This is the backbone of a small racing quadcopter; 3,000 a year. Datum: midway between the rotors, x to the nose, y left.

Below it, four arm roots hang on M3 bolts at (±43.5, ±31.2) and (±56, ±25.3). Above it, M3 screws hold pillars at x = 103.5, 40.5 and -40.5, y = ±23.5. A camera mount presses in two tabs, 7.8 wide and 1.8 thick, with crush ribs that measure 2.2 across the thickness, at (106.1, ±9.3). Two 3 mm antenna tubes pass at (24, ±33).

Light boards 47 wide lie on top, from x = 107.8 to 120.2 and from -100 to -87.6. Leads come up from below: two of 3.4 mm at (-77, ±2), four flat servo leads at x = 13 within y = ±5, thin ones between x = 73 and 84 near the centre line, and two at (-74, 22).

A hard landing puts 18.5 N on one arm, 65 mm outside the plate. Outdoor use, -10 to 55 °C.

Arms and pillars all bolt to this plate, so it is one flat piece, routed from 2 mm phenolic laminate with all holes in the same setting. It runs from x = -101 to 124, just past both light boards, and is 56 mm wide, which leaves 4.5 mm from the pillar centres to the edge.

Over the arm roots it widens to 77 mm. The sloping edge there lies 5.6 mm outside the bolt centres. The landing moment of 18.5 x 65 = 1,200 N mm therefore loads each pair of bolts with about 1,200 / 5.6 = 215 N.

The bolt, pillar and tube holes are 3.2 mm. The leads get windows: 21 x 9 mm for the battery pair, 12 x 18 mm for the servo leads, a triangle 24 mm long for the thin ones, and a side slot for the last two. The tab slots are 0.3 mm larger than the tabs and relieved in the corners, because a round cutter can't leave them square. At 2.1 mm wide they squeeze the tabs' 2.2 mm ribs by 0.1 mm, which holds the mount. Further slots and windows complete the outline.

The part in FreeCAD (millimetres):

```python
"""Main plate."""

import math

import FreeCAD as App
import Part
from FreeCAD import Vector

PLATE_T = 2
M3_CLEAR = 3.2
CORNER_R, INSIDE_R = 5, 1.5
ROTORS = {"front left": ((1, 1), -1, 4, 28), "front right": ((1, -1), 1, 17, 10),
          "rear right": ((-1, -1), -1, 37, 11), "rear left": ((-1, 1), 1, 30, 68)}
CORNERS = [corner for corner, *_ in ROTORS.values()]
HALF_W, NOSE_X, TAIL_X = 28, 124, -101
ROOT_TIP, ROOT_END_X, ROOT_START_X = (41, 38.5), 63.5, 27.5
EAR_X, EAR_Y = 20, 36.5
BOLTS = [(43.5, 31.2), (56, 25.3)]
STANDOFF_XS, STANDOFF_Y = (103.5, 40.5, -40.5), 23.5
TUBE_X = 24
TUBE_Y = 33
SLOT_Y, SLOT_W = 22.3, 2.5
MAIN_SLOTS = [(-88, -66), (-9, 9), (74, 91)]
MAIN_WINDOWS = [(-84, -63, 9), (-56, -35, 9), (-18, -8, 10), (7, 19, 18)]  # from, to, width
CROSS_SLOTS, CROSS_SLOT_L = (-4, 2), 18
MAIN_HOLE, MAIN_HOLE_D = (-16, 15), 2.5
FRONT_WINDOW = [(64, -14), (90, 0), (64, 14)]
MOUNT_X = 107
TAB_Y = 9.3
TAB_W = 7.8
TAB_T = 1.8
TAB_PLAY = 0.15


def both(points):
    """The points and their mirror images across the centre line."""
    return [(x, side * y) for x, y in points for side in (1, -1)]


def closed(half):
    """An outline from its left half."""
    return half + [(x, -y, *r) for x, y, *r in reversed(half) if y]


def line(a, b):
    return Part.LineSegment(Vector(*a), Vector(*b)).toShape()


def arc(a, b, c):
    return Part.Arc(Vector(*a), Vector(*b), Vector(*c)).toShape()


def rounded(corners, radius=0):
    """A polygon whose corners are (x, y) or (x, y, radius)."""
    points = [Vector(c[0], c[1], 0) for c in corners]
    arcs = []
    for i, (x, y, *own) in enumerate(corners):
        r = own[0] if own else radius
        point = points[i]
        to_last = (points[i - 1] - point).normalize()
        to_next = (points[(i + 1) % len(points)] - point).normalize()
        half_angle = to_last.getAngle(to_next) / 2
        setback = r / math.tan(half_angle)
        middle = (to_last + to_next).normalize() * (r / math.sin(half_angle) - r)
        arcs.append((point + to_last * setback, point + middle, point + to_next * setback))
    edges = []
    for i, ends in enumerate(arcs):
        edges.append(line(arcs[i - 1][2], ends[0]))
        edges.append(arc(*ends))
    return Part.Face(Part.Wire(edges))


def slot(x, y, length, width):
    """A round-ended slot along x, by its overall length."""
    r = width / 2
    left, right = x - length / 2 + r, x + length / 2 - r
    return Part.Face(Part.Wire([
        line((left, y - r), (right, y - r)),
        arc((right, y - r), (right + r, y), (right, y + r)),
        line((right, y + r), (left, y + r)),
        arc((left, y + r), (left - r, y), (left, y - r)),
    ]))


def tab_slots(x):
    """Slots for the camera mount's tabs, relieved in the corners for the cutter."""
    length, width, relief = TAB_W + 2 * TAB_PLAY, TAB_T + 2 * TAB_PLAY, 0.8
    side = width / 2
    reach = (length - 2 * relief + 0.1) / 2
    inner, outer = reach - relief, reach + relief
    face = Part.Face(Part.Wire([
        line((-side, outer), (side, outer)),
        arc((side, outer), (side + relief, reach), (side, inner)),
        line((side, inner), (side, -inner)),
        arc((side, -inner), (side + relief, -reach), (side, -outer)),
        line((side, -outer), (-side, -outer)),
        arc((-side, -outer), (-side - relief, -reach), (-side, -inner)),
        line((-side, -inner), (-side, inner)),
        arc((-side, inner), (-side - relief, reach), (-side, outer)),
    ]))
    return [face.translated(Vector(px, py, 0)) for px, py in both([(x, TAB_Y)])]


BOLT_PLACES = [(sx * x, sy * y) for sx, sy in CORNERS for x, y in BOLTS]
STANDOFF_PLACES = both([(x, STANDOFF_Y) for x in STANDOFF_XS])

tip_x, tip_y = ROOT_TIP
half = [(NOSE_X, HALF_W, CORNER_R), (ROOT_END_X, HALF_W), (tip_x, tip_y), (EAR_X, EAR_Y, 3), (EAR_X, HALF_W, INSIDE_R),
        (-ROOT_START_X, HALF_W), (-tip_x, tip_y), (-ROOT_END_X, HALF_W), (TAIL_X, HALF_W, CORNER_R)]
thickness = Vector(0, 0, PLATE_T)
plate = rounded(closed(half), 2).extrude(thickness)

openings = [rounded(FRONT_WINDOW, 2)]
openings += tab_slots(MOUNT_X - TAB_T / 2)
for start, end in MAIN_SLOTS:
    for x, y in both([((start + end) / 2, SLOT_Y)]):
        openings.append(slot(x, y, end - start, SLOT_W))
for start, end, width in MAIN_WINDOWS:
    openings.append(rounded([(start, -width / 2), (end, -width / 2), (end, width / 2), (start, width / 2)], INSIDE_R))
for x in CROSS_SLOTS:
    cross_slot = slot(0, 0, CROSS_SLOT_L, SLOT_W)
    cross_slot.Placement = App.Placement(Vector(x, 0, 0), App.Rotation(Vector(0, 0, 1), 90))
    openings.append(cross_slot)
cutters = [face.extrude(thickness) for face in openings]

for x, y in BOLT_PLACES + STANDOFF_PLACES + both([(TUBE_X, TUBE_Y)]):
    cutters.append(Part.makeCylinder(M3_CLEAR / 2, PLATE_T, Vector(x, y, 0)))
for x, y in both([MAIN_HOLE]):
    cutters.append(Part.makeCylinder(MAIN_HOLE_D / 2, PLATE_T, Vector(x, y, 0)))

result = plate.cut(cutters)
Part.show(result)
```
